Each battery module is clamped in its stack by four M8 bolts, up to 15 kN each. Please design the spacer tube that carries this load through the case, so that none of it reaches the cells or plastics.

It stands between floor and lid, both 0.6 mm aluminium sheet with a yield of 145 MPa, whose inner faces are 30.2 mm apart. Round each 9 mm bolt hole the sheet rises 0.15 mm towards the tube, in a cone from 10 mm across at its foot to 9 mm at its top. Use that to centre the tube. Plastic spacers will be made to grip its outside, and they leave room for up to 18 mm. The tube is pushed into them from above. The surroundings are dry, -25 to 60 °C. Four go into each module, so 4,800,000 a year.

The soft sheet sets the diameter, not the steel. At 16 mm across, with a 0.2 mm edge chamfer and a 10 mm mouth, each end bears on 113 mm², so 15 kN gives 133 MPa against 145. At 14 mm the ring would shrink to 67 mm² and the sheet would see 225 MPa. The tube's own section of 137 mm² carries only 109 MPa.

The bore is 9 mm, medium clearance for M8. Both mouths are coned from 10 to 9 mm over 0.15 mm to sit on the raised sheet. The two ends are alike, so it cannot go in upside down.

Nearly five million a year suits cold heading in C10C: a slug is hollowed from both ends and pierced, with no undercut. The ends are then ground to 30.2 mm, because this length is the hard stop for the bolts. Zinc plating protects the steel. The chamfer leads the tube into the spacers.

The model, in CadQuery:

```python
"""Sleeve."""

from math import atan, degrees
import cadquery as cq

HEIGHT = 35
SHEET = 0.6
LID_SINK = 3.6
FLOOR_Z, BAND_Z = SHEET, HEIGHT - LID_SINK  # upper faces of floor and lid; in a stack the pack's distance pieces stand on the bands, over the sleeves
BOLT_D = 9  # ISO 273 medium clearance for M8
DIMPLE_D, DIMPLE_H = 10, 0.15
SLEEVE_D, SLEEVE_L, SLEEVE_EDGE = 16, BAND_Z - SHEET - FLOOR_Z, 0.2  # the bolts' hard stop: 15 kN put 133 MPa on the sheet
DIMPLE_ANGLE = 2 * degrees(atan((DIMPLE_D - BOLT_D) / 2 / DIMPLE_H))

result = (
    cq.Workplane("XY")
    .circle(SLEEVE_D / 2)
    .extrude(SLEEVE_L / 2, both=True)
    .edges("%CIRCLE and (>Z or <Z)")
    .chamfer(SLEEVE_EDGE)
    .faces(">Z")
    .workplane(origin=(0, 0, 0))
    .cskHole(BOLT_D, DIMPLE_D, DIMPLE_ANGLE)
    .faces("<Z")
    .workplane(origin=(0, 0, 0))
    .cskHole(BOLT_D, DIMPLE_D, DIMPLE_ANGLE)
)
```
